We need the top of a toy quadcopter's body, closing over its electronics and the upper half of four hollow arms. Heights are from the floor, r from the centre, nose at −y, arms on the diagonals; mm.

The lower shell meets it at z = 67. The outline there is 57 from the centre between the arms, and the arms are 40 wide at r = 68 and about 23 at their ends, r = 143. M2 screws come up at r = 50, through a boss ending at z = 80, and at r = 136, through one ending at z = 68.

In the nose, a tongue 40.6 wide at its top stands 3.9 above the seam, its ends sloping outward at 30°. Behind it, at y = −52, a lamp board's top edge at z = 73 must be kept down. At the tail, door pins 2.4 across lie at y = 60, z = 67, x = 17.7 to 22 each side. The battery's doorway, 40 wide, runs out past the outline there, open on top, and must be covered up to the door's face at y = 59.25.

Wires arch to z = 89 near the middle, and the electronics need air. Propeller tips pass at z = 102 from r = 89 outward. Make 50,000 a year.

The wires need height in the middle and the propellers limit it further out. The crown is therefore a shallow dome, 98 mm high at the centre and falling to about 85 mm at the arm ends. At r = 89 that leaves about 11 mm under the blade tips.

It is injection moulded in ABS with 1.1 mm walls. Four scooped flanks shape the arms, and their sloping sides release from the tool.

Screw bosses hang from the ceiling to z = 80 and z = 68, where they meet the parts below. Their 1.6 mm pilots take M2 thread-forming screws, so no screw shows on top.

Air passes through 48 slots, six in each flank of each arm root. They are cut straight down through the sloping flank, so they need no slides. A short rib keeps the nose lamp board down with 0.1 mm of play. Half-slots in two small blocks close over the door's pins. Between them a brow covers the doorway to within 0.4 mm of the door.

The model, in build123d:

```python
"""Upper shell."""

import math
from functools import cache
from build123d import *

ARMS = {"front left": -135, "front right": -45, "rear right": 45, "rear left": 135}
WALL, THIN, DRAFT, PLAY = 1.1, 1.0, 1.0, 0.1
SHELL_PILOT = 1.6
SHELL_BOSS = 4
SEAM, ARM_END, BAND_W, BAND_PROUD = 67, 143, 3, 0.4
RIM = (57, (68, 20), (106, 13.2), (150, 11))
CREASE = {1: (29, (47, 11), (90, 6.5), (150, 4.5)), -1: (22, (47, 8), (90, 5.5), (150, 3))}
CROWN = {1: ((0, 98), (55, 95.5), (105, 88.5), (150, 84)), -1: ((0, 49), (55, 51), (105, 56), (150, 59.5))}  # (radius, z)
SHOULDER = {1: (0.45, 0.35, 22), -1: (0.25, 0.45, 22)}  # upright share, fullness, slope at the crease
VENT_FIRST, VENT_PITCH, VENT_COUNT, VENT_W, VENT_L = 56, 4, 6, 1.2, 8.5
NOSE_NOTCH = (41, 4)
NOSE_SLANT = 30
NOSE_WALL, NOSE_BOARD = -55.2, -52  # y of the nose wall's back and of the lamp board's face
ROOT_SCREW = 50
ROOT_SPLIT = 80
END_SCREW = 136
END_SPLIT = 68
JAMB_X = 20
HINGE_Y = 60
HINGE_Z = SEAM
HINGE_PIN = 2.4
HINGE_PLAY = 0.3
PIN_END = 22
PIN_L = 4.3
DOOR_T = 1.5
LAMP_BOARD = (34, 8, 0.8)
SIDES = (-1, 1)


def lean(height, angle=DRAFT):
    return abs(height) * math.tan(math.radians(angle))


def polar(radius, angle, z=0):
    return Vector(radius, 0, z).rotate(Axis.Z, angle)


def post(d, root, tip, at=(0, 0), draft=0.6):
    """A round boss or core pin from z = root to z = tip, d across at its tip."""
    plane = Plane((*at, root), x_dir=(1, 0, 0), z_dir=(0, 0, tip - root))
    if not draft:
        return Solid.make_cylinder(d / 2, abs(tip - root), plane)
    return Solid.make_cone(d / 2 + lean(tip - root, draft), d / 2, abs(tip - root), plane)


def pin(d, mouth, end, at=(0, 0), lead=0.3, draft=0.6):
    """A bore from z = mouth to z = end, d across under the lead-in at its mouth."""
    way = math.copysign(1, end - mouth)
    corners = [(0, mouth), (d / 2 + lead, mouth), (d / 2, mouth + way * lead), (d / 2 - lean(end - mouth, draft), end), (0, end)]
    return Solid.revolve(Face(Wire.make_polygon([(r, 0, z) for r, z in corners])), 360, Axis.Z).moved(Location((*at, 0)))


def pad(xs, ys, root, tip, corner=0, draft=0.6):
    """A drafted rib, pad or window from z = root to z = tip, of the size xs, ys at its tip."""
    more = lean(tip - root, draft)
    with BuildPart() as made:
        with BuildSketch(Plane.XY.offset(root)):
            with Locations((sum(xs) / 2, sum(ys) / 2)):
                size = (abs(xs[1] - xs[0]) + 2 * more, abs(ys[1] - ys[0]) + 2 * more)
                RectangleRounded(*size, corner + more) if corner else Rectangle(*size)
        extrude(amount=abs(tip - root), dir=(0, 0, tip - root), taper=draft) if tip > root else extrude(amount=tip - root, taper=draft)
    return made.solid()


def span(size, middle=0):
    return (middle - size / 2, middle + size / 2)


def on_arms(*shapes):
    return [shape.rotate(Axis.Z, angle) for shape in shapes for angle in ARMS.values()]


def crossing(curve, point, way):
    """Where a plane curve crosses the line through point along way."""
    hand = lambda t: (curve @ t - point).cross(way).Z
    low, high, first = 0.0, 1.0, hand(0)
    for _ in range(30):
        middle = (low + high) / 2
        low, high = (middle, high) if hand(middle) * first > 0 else (low, middle)
    return curve @ low


@cache
def bay_curve(waist, *rows):
    """The hollow curve from the end of one front arm to the end of the other."""
    half = [Vector(s, -w).rotate(Axis.Z, -45) for s, w in rows]
    return Edge.make_spline([Vector(-p.X, p.Y) for p in half[::-1]] + [Vector(0, -waist)] + half)


@cache
def crown_curve(side):
    return Edge.make_spline([Vector(*p) for p in CROWN[side]], [Vector(1, 0), Vector(1, -0.07 * side)])


def crown_z(side, radius):
    return crossing(crown_curve(side), Vector(radius, 0), Vector(0, 1)).Y


def half_width(outline, along):
    return -crossing(bay_curve(*outline), polar(along, -45), Vector(1, 1)).rotate(Axis.Z, 45).Y


def flank_section(side, inset, angle):
    """A section of the scoop that forms the flank between two arms, from the seam up to the crease."""
    focus, inward = Vector(0, -RIM[-1][0] * math.sqrt(2)), polar(1, 90 + angle)
    rim, crease = (crossing(bay_curve(*outline), focus, inward) for outline in (RIM, CREASE[side]))
    run, rise = (crease - rim).length, abs(crown_z(side, crease.length) - SEAM)
    upright, full, slope = SHOULDER[side]
    curve = Edge.make_bezier((0, 0), (lean(upright * rise, 2.5), upright * rise), (full * run, rise - lean((1 - full) * run, slope)), (run, rise))
    spots = [curve @ (k / 8) + (curve % (k / 8)).rotate(Axis.Z, -90) * inset for k in range(9)]
    spots[0] -= (curve % 0) * 0.6
    spots.append(spots[-1] + (curve % 1) * (spots[-1] - spots[-2]).length)
    far = 30 - (rim - focus).length
    place = lambda p: rim + inward * p.X + Vector(0, 0, SEAM + side * p.Y)
    corners = [place(p) for p in (spots[-1], Vector(spots[-1].X, 40), Vector(far, 40), Vector(far, spots[0].Y), spots[0])]
    return Wire([Edge.make_spline([place(p) for p in spots], parameters=list(range(10))), *(Edge.make_line(a, b) for a, b in zip(corners, corners[1:]))])


def arm_limit(side, along):
    """A square whose sides cross the four arms, with draft from the seam."""
    return pad(span(2 * along), span(2 * along), SEAM - side, SEAM + side * 33).rotate(Axis.Z, 45)


@cache
def hull(side, inset=0.0, end=ARM_END):
    """The solid body above or below the seam: a shallow dome less four scoops."""
    scoop = Solid.make_loft([flank_section(side, inset, 44.5 * k / 8) for k in range(-8, 9)])
    top = crown_curve(side).moved(Location((0, -side * inset)))
    with BuildPart() as body:
        with BuildSketch(Plane.XZ):
            with BuildLine():
                add(top)
                Polyline(top @ 0, (0, SEAM), (CROWN[side][-1][0], SEAM), top @ 1)
            make_face()
        revolve()
        add(arm_limit(side, end - lean(33, 0.6)), mode=Mode.INTERSECT)
        for k in range(4):
            add(scoop.rotate(Axis.Z, 90 * k), mode=Mode.SUBTRACT)
    return body.solid()


def bands(side):
    return (hull(side, -BAND_PROUD, ARM_END + PLAY) - arm_limit(side, ARM_END - BAND_W)).solids()


def room(side):
    return hull(side, WALL, ARM_END + 2)


def mid_wall(side):
    return hull(side, WALL / 2, ARM_END + 1)


@cache
def vents():
    """Six slots in each flank of each arm's root."""
    slots = []
    for k in range(VENT_COUNT):
        along = VENT_FIRST + k * VENT_PITCH
        inner = half_width(CREASE[1], along) - 0.8
        slots += [pad(span(VENT_W, along), (side * inner, side * (inner + VENT_L)), 98, 78, draft=0.5) for side in SIDES]
    return on_arms(*slots)


def slanted(width, top, bottom, slant, ys):
    """A bar from y = ys[0] to ys[1], width across at z = top; its ends slant outward on the way down."""
    half = width / 2 + (top - bottom) * math.tan(math.radians(slant))
    corners = ((-width / 2, top), (width / 2, top), (half, bottom), (-half, bottom))
    return Solid.extrude(Face(Wire.make_polygon([(x, ys[0], z) for x, z in corners])), (0, ys[1] - ys[0], 0))


def nose_notch(inset=0.0):
    return slanted(NOSE_NOTCH[0] - 2 * inset, SEAM + NOSE_NOTCH[1], SEAM - 1, NOSE_SLANT, (-62, NOSE_WALL + 0.7))


def pin_slots(side):
    """Half of each seat for the door's pins, above (1) or below (-1) the seam."""
    seat = HINGE_PIN + HINGE_PLAY
    return [pad((x * (PIN_END - PIN_L - HINGE_PLAY), x * (PIN_END + HINGE_PLAY)), span(seat, HINGE_Y), HINGE_Z - side, HINGE_Z + side * seat / 2, draft=0) for x in SIDES]


def pin_blocks(tip):
    return [pad((x * (JAMB_X + 0.3), x * (PIN_END + HINGE_PLAY + WALL)), (HINGE_Y - 2.2, HINGE_Y + 2.5), SEAM, tip) for x in SIDES]


ceiling = lambda along: crown_z(1, along) - WALL / 2
nose_stop = pad(span(THIN), (NOSE_BOARD - 1, NOSE_BOARD + 3), 90, SEAM - 2 + LAMP_BOARD[1] + PLAY)
brow = pad(span(2 * JAMB_X + 2), (RIM[0] - 1, HINGE_Y - DOOR_T / 2 - 0.4), SEAM, SEAM + WALL)
with BuildPart() as shell:
    add(hull(1))
    add([*bands(1), brow, *pin_blocks(SEAM + 2.5)])  # the brow covers the battery's doorway, the blocks keep the door's pins down
    add(room(1), mode=Mode.SUBTRACT)
    for along, split in ((ROOT_SCREW, ROOT_SPLIT), (END_SCREW, END_SPLIT)):  # screw bosses
        add(on_arms(post(SHELL_BOSS, ceiling(along), split, (along, 0))))
        add(on_arms(pin(SHELL_PILOT, split, ceiling(along) - WALL, (along, 0), draft=0.3)), mode=Mode.SUBTRACT)
    add(nose_stop & mid_wall(1))  # it keeps the nose lamp down
    add([*vents(), nose_notch(), *pin_slots(1)], mode=Mode.SUBTRACT)

result = shell.part
```
